- Backbone of a robot's hand: it joins the wrist's adapter to an air gripper and a pushing block.
- Datum: the wrist axis on the adapter's face; x along the jaws' travel, mm.
- Adapter, 80 mm round: M5 threads at (±20, ±13), 4 mm dowels at (0, ±21).
- On the other side lies a flat spacer, 128 x 46, with the gripper on it: M5 screws at (±52, ±14), put in from the adapter's side, and 4 mm dowels at (±57, 0).
- Pushing block, 20 x 44, centred at x 76: M5 screws at (76, ±14), also from the adapter's side.
- Hoses and wires come through the middle, out of a 13 mm hole, and spread into a loop beyond.
- Hand and work together may weigh 5 kg, so each gram here is lost to the work. The block pushes with up to 90 N.
- 600 a year.

All the interfaces lie in two parallel faces, so this is a flat bar, milled in two set-ups, tumbled and anodised. It measures 166 x 50 mm and runs from x -80 to 86, far enough to carry the whole pushing block.

The bar is 14 mm thick. The heads of the adapter's screws lie under the loop of leads, so they are sunk 8 mm, well clear of it, and 6 mm of metal remains under them. Strength isn't critical: the block's 90 N, square to the bar at x 76, bend it at its pockets with about 4 MPa, and 5 kg hung on one end with about 3 MPa.

A 34 mm hole in the middle lets the leads spread without touching an edge, and still leaves 2 mm to the dowels. Two 26 mm pockets, 11 deep, take 32 g out between that hole and the gripper's dowels. Their 3 mm floors keep the adapter's side closed.

The part in build123d (millimetres):

```python
"""Hand plate."""

import math
from typing import NamedTuple
from build123d import *

PITCH = {2: 0.4, 2.5: 0.45, 3: 0.5, 4: 0.7, 5: 0.8, 6: 1, 8: 1.25, 12: 1.75}
CLEAR = {2: 2.4, 2.5: 2.9, 3: 3.4, 4: 4.5, 5: 5.5, 6: 6.6, 12: 14}
SINK = {3: 6.5, 4: 8, 5: 10, 6: 11, 12: 26}
LEAD_IN = 0.5
DOWEL, SLIP = {3: 8, 4: 10, 5: 12, 6: 12}, 0.02  # a dowel's length; the play of its free end
HAND_BORE = 34
HAND_SCREWS = [(x, y) for x in (-20, 20) for y in (-13, 13)]
HAND_PINS = [(0, -21), (0, 21)]
GRIPPER_PINS = [(-57, 0), (57, 0)]
HAND_PIN = 4
LIGHTENING, LIGHTENING_AT = 26, [(-37, 0), (37, 0)]  # in the plate
HAND_PLATE = (-80, 86, 50, 14)  # from, to, wide, thick
PUSHER_AT = 76
PUSHER_SCREWS = [(0, -14), (0, 14)]
GRIPPER_SCREWS = [(x, y) for x in (-52, 52) for y in (-14, 14)]


class Cut(NamedTuple):
    """A machined feature, cut from its plane against the plane's z. Kinds: face, seat (a fit, with a lead-in), bore, drill, sink, notch (a sink that opens outward), slot (from one spot to the other), groove (round an island), ream, tap."""

    what: str
    kind: str
    plane: Plane
    d: float = 0
    depth: float = 0
    spots: tuple = ((0, 0),)
    island: float = 0


def top(z):
    return Plane.XY.offset(z)


def pressed_depth(d):
    return DOWEL[d] / 2 + 1


def dowel_seat(plane, d, spots):
    return Cut("dowel seat", "ream", plane, d, pressed_depth(d), spots)


def dowel_hole(plane, d, spots, through=0):
    return Cut("pin holes" if through else "dowel hole", "ream", plane, d + SLIP, through or DOWEL[d] / 2, spots)


def drilled_depth(cut):
    """A tapped hole is drilled three pitches deeper than its thread."""
    return cut.depth + 3 * PITCH[cut.d]


def machine(cuts):
    """Takes the machined features out of the part that is being built."""
    for cut in cuts:
        if cut.kind == "face":
            continue
        r = cut.d / 2
        if cut.kind == "notch":
            extrude([cut.plane * belt([(x, y, r), (1.2 * x, 1.2 * y, r)]) for x, y in cut.spots], cut.depth, dir=-cut.plane.z_dir, mode=Mode.SUBTRACT)
            continue
        if cut.kind == "slot":
            extrude(cut.plane * belt([(x, y, r) for x, y in cut.spots]), cut.depth, dir=-cut.plane.z_dir, mode=Mode.SUBTRACT)
            continue
        if cut.kind == "tap":
            core = r - PITCH[cut.d] / 2
            tool = [(r, 0), (r, -cut.depth), (core, -cut.depth), (core, -drilled_depth(cut)), (0, -drilled_depth(cut) - 0.36 * core)]
        elif cut.kind == "seat":
            tool = [(r + LEAD_IN, 0), (r, -LEAD_IN), (r, -cut.depth), (0, -cut.depth)]
        else:
            tool = [(r, 0), (r, -cut.depth), (0, -cut.depth)]
        hole = ring(cut.island, cut.d, -cut.depth, 0) if cut.island else turned([(0, 0), *tool])
        with Locations([cut.plane.location * Pos(*spot) for spot in cut.spots]):
            add(hole, mode=Mode.SUBTRACT)


def outline_of(points):
    """A face from corners (u, v) or (u, v, radius)."""
    face = Face(Wire.make_polygon([p[:2] for p in points]))
    for p in points:
        if len(p) > 2:
            face = face.fillet_2d(p[2], [face.vertices().sort_by_distance((*p[:2], 0))[0]])
    return face


def turned(profile):
    """A solid of revolution about z from (radius, z) corners."""
    return Solid.revolve(Plane.XZ * outline_of(profile), 360, Axis.Z)


def ring(bore, od, z0, z1):
    return turned([(bore / 2, z0), (od / 2, z0), (od / 2, z1), (bore / 2, z1)])


def belt(circles, grow=0, z=0):
    """The face inside a belt laid anticlockwise round circles (x, y, radius; hollow if negative)."""
    circles = [(Vector(x, y, z), r + grow) for x, y, r in circles]
    normals = []
    for (a, ra), (b, rb) in zip(circles, circles[1:] + circles[:1]):
        lean = round((ra - rb) / (b - a).length, 12)
        normals.append(math.atan2((b - a).Y, (b - a).X) - math.acos(lean))
    edges = []
    for k, (centre, r) in enumerate(circles):
        start, stop = normals[k - 1], normals[k]
        sweep = (stop - start) % math.tau if r > 0 else -((start - stop) % math.tau)
        ways = [Vector(math.cos(t), math.sin(t)) for t in (start, start + sweep / 2, stop)]
        edges.append(Edge.make_three_point_arc(*(centre + way * r for way in ways)))
        onward, r_onward = circles[(k + 1) % len(circles)]
        leave, arrive = centre + ways[2] * r, onward + ways[2] * r_onward
        if (arrive - leave).length > 1e-4:
            edges.append(Edge.make_line(leave, arrive))
    return Face(Wire(edges))


def about(centres, spots):
    return [(x + u, y + v) for x, y in centres for u, v in spots]


def hand_plate_cuts():
    t = HAND_PLATE[3]
    return [
        Cut("hose passage", "bore", top(t), HAND_BORE, t),
        Cut("lightening pockets", "bore", top(t), LIGHTENING, t - 3, LIGHTENING_AT),
        Cut("screw heads", "sink", top(t), SINK[5], 8, HAND_SCREWS),
        Cut("plate screws", "drill", top(t - 8), CLEAR[5], t - 8, HAND_SCREWS),
        Cut("gripper and pusher screws", "drill", top(t), CLEAR[5], t, GRIPPER_SCREWS + about([(PUSHER_AT, 0)], PUSHER_SCREWS)),
        dowel_hole(top(t), HAND_PIN, HAND_PINS, t),
        dowel_seat(top(t), HAND_PIN, GRIPPER_PINS),
    ]


start, stop, wide, t = HAND_PLATE
with BuildPart() as plate:
    with BuildSketch(), Locations(((start + stop) / 2, 0)):
        RectangleRounded(stop - start, wide, 2)
    extrude(amount=t)
    machine(hand_plate_cuts())

result = plate.part
```
